Inside a gas strut, a piston carries a floating O-ring, 10 × 1.8 mm, that drags on the 13 mm bore and slides 0.5 mm to and fro. With the ring against the piston's seat, only 0.1 to 0.3 mm² may stay open for gas; with the ring against the slotted steel washer opposite, gas must pass the piston through at least 3 mm². The piston fills 3.7 mm of a 3.9 mm rod spigot between that washer and a 9 mm steel washer with a 4.3 mm hole, on which the spigot is riveted with 4 to 5 kN. Nitrogen and oil, 80 bar; 500,000 a year.

A tiny, exact gas passage at high volume suits a zinc die casting, which forms it without machining.

A flange, 12.8 mm across and 1.4 mm thick, is the ring's seat. Across it runs a groove of 0.5 × 0.4 mm, so 0.2 mm² always stays open. It reaches in to a radius of 4.8 mm, past the ring's contact line. The other way, gas passes round the flange: about 4 mm² of clearance plus 1.2 mm² at a flat on the rim. The flat also keeps the stub of the casting gate off the bore.

The hub is 2.3 mm long, the ring's 1.8 mm plus its 0.5 mm of travel. At 8.5 mm across it stays about 0.4 mm clear of the ring, which can then slide freely. The steel washer spreads the riveting force over 49 mm²; the hub's free end, with 43 mm², sees 5,000 / 43 = 116 MPa. Rim, hub and the 4 mm bore have 1° of draft.

CAD program (CadQuery, mm):

```python
"""Piston. Origin on the ring's seat. The gas passes between hub and ring; the flat keeps the gate's stub off the bore."""

from math import radians, sqrt, tan
import cadquery as cq

draft_angle = 1  # degrees, so that the casting leaves its die
spigot_hole = 4
flange_d, flange_t, hub_d, gate_flat = 12.8, 1.4, 8.5, 0.4
bleed_w, bleed_h, bleed_len = 0.5, 0.4, 1.6
ring_cord = 1.8
ring_float = 0.5
hub_h = ring_cord + ring_float
edge_r = 0.5

flat_x = gate_flat - flange_d / 2
flat_y = sqrt((flange_d / 2) ** 2 - flat_x**2)
flange = (
    cq.Workplane("XY", origin=(0, 0, -flange_t))
    .moveTo(flat_x, -flat_y)
    .threePointArc((flange_d / 2, 0), (flat_x, flat_y))
    .close()
    .extrude(flange_t, taper=draft_angle)
)
hub = cq.Workplane("XY").circle(hub_d / 2).extrude(hub_h, taper=draft_angle)

# fillet at the hub's root
root = hub_d / 2 + edge_r
piston = (
    flange.union(hub)
    .edges(cq.selectors.BoxSelector((-root, -root, -edge_r), (root, root, edge_r), boundingbox=True))
    .fillet(edge_r)
)

bleed = cq.Workplane("XY", origin=(flange_d / 2, 0, -bleed_h)).box(
    2 * bleed_len, bleed_w, bleed_h, centered=(True, True, False)
)

height = flange_t + hub_h
spigot = (
    cq.Workplane("XY", origin=(0, 0, -flange_t))
    .circle(spigot_hole / 2 + height * tan(radians(draft_angle)))
    .extrude(height, taper=draft_angle)
)

result = piston.cut(bleed).cut(spigot)
```
